On a tool release cylinder, two roller switches tell the control whether the tool is clamped or released. We need the piece that rides with the ram, 13 mm down and back, and presses one roller at each end.

Distances out are from the cylinder's axis, heights from the lower guide pin with the ram up. Two 7 mm pins with M4 screws, at 0 and 8 mm, end in flat faces 42.5 mm out. The rollers, 10.5 mm across and 4 mm wide, are 85.3 mm out, one above and one below. The upper one is to be pressed at 33.5 mm. Each pushes back with less than 10 N, and the switches can be slid to suit.

A felt strip, 16 mm wide, is glued to the inner face from -19 to +27 mm and needs backing all over.

Keep clear of the block overhead at 35 mm, which reaches 54 mm out, and of 8 mm screws standing 17.8 mm to either side. The plate that carries the switches stands 70 to 74.8 mm out, and the piece passes through its notch, which runs from 1 to 38 mm in height, is open to one side and ends 12 mm from the middle on the other. 1,500 a year, in coolant mist.

One flat leg and one arm do the job, so I laser cut it from 3.04 mm S355 sheet, bend it once and blacken it.

The leg lies on the pins and runs from -19 mm to the bend. The bend's outer radius is 6 mm and the arm's top is at 33.5 mm, so the inner face stays flat up to 27.5 mm and backs the whole felt. The top clears the block by 1.5 mm.

The arm reaches 94 mm out, almost 9 mm past the rollers' centre line, so a roller never sits on its edge. At 20 mm wide it covers the felt and leaves 3.8 mm to the screws on each side, and 2 mm to the closed side of the plate's notch. The notch also leaves 4.5 mm above the arm with the ram up, and 16.5 mm below it with the ram down.

A roller's 10 N acts about 40 mm from the leg. The stress at the bend is 10 x 40 / (20 x 3.04² / 6) = 13 MPa, and at the roller the arm gives only about 0.06 mm, 0.02 from its own bending and 0.04 from the leg's above the upper screw, which doesn't disturb the switching point.

Two 4.5 mm holes take the M4 screws. The arm's outer corners and the leg's lower ones are rounded to 2 mm.

The model, in OpenSCAD:

```openscad
// Striker. From the lower screw hole, on the face that lies on the guide pins.

$fn = 96;

CLEAR = 4.5;  // M4 screw
FLANGE_T = 24;
HOUSING_H = 19.5;
OIL_BARREL_L = 63.5;
PINS_Z = [-43, -35];
PIN_L = 8.5;
PIN_SEAT = 34;
ROD_OUT = 11.5;
BOLT_SET = 23;
STRIKER_W = 20;
STRIKER_T = 3.04;
STRIKER_R = 3;
STRIKER_TIP = 94;
STRIKER_TOP = 97.5;
STRIKER_TAIL = 19;
PLATE_R = 2;
FLANGE_Z = ROD_OUT + BOLT_SET;
HOUSING_Z = FLANGE_Z + FLANGE_T;
OIL_BARREL_Z = HOUSING_Z + HOUSING_H;
OIL_PISTON_Z = OIL_BARREL_Z + OIL_BARREL_L;
STRIKER_X = PIN_SEAT + PIN_L;
STRIKER_H = FLANGE_Z + STRIKER_TOP - OIL_PISTON_Z - PINS_Z[0];

reach = STRIKER_TIP - STRIKER_X;
under = STRIKER_H - STRIKER_T;
eps = 0.01;

// Points from angle a to angle b about centre c.
function arc(c, r, a, b, n = $fn / 4) =
    [for (i = [0 : n]) let (t = a + (b - a) * i / n) c + r * [cos(t), sin(t)]];

// The bent sheet, seen from the side.
module side() {
    bend = [STRIKER_T + STRIKER_R, under - STRIKER_R];
    polygon(concat(
        [[0, -STRIKER_TAIL], [STRIKER_T, -STRIKER_TAIL]],
        arc(bend, STRIKER_R, 180, 90),
        [[reach, under], [reach, STRIKER_H]],
        arc(bend, STRIKER_R + STRIKER_T, 90, 180)
    ));
}

// What a rounded corner takes off the sheet, from the centre of its arc.
module corner() {
    translate([0, 0, -eps])
        linear_extrude(STRIKER_T + 2 * eps)
            difference() {
                square(PLATE_R + eps);
                circle(PLATE_R);
            }
}

difference() {
    rotate([90, 0, 0])
        linear_extrude(STRIKER_W, center = true)
            side();

    for (m = [0, 1])
        mirror([0, m, 0]) {
            translate([reach - PLATE_R, STRIKER_W / 2 - PLATE_R, under])
                corner();
            translate([0, STRIKER_W / 2 - PLATE_R, PLATE_R - STRIKER_TAIL])
                rotate([0, 90, 0])
                    corner();
        }

    for (z = PINS_Z)
        translate([-eps, 0, z - PINS_Z[0]])
            rotate([0, 90, 0])
                cylinder(h = STRIKER_T + 2 * eps, r = CLEAR / 2);
}
```
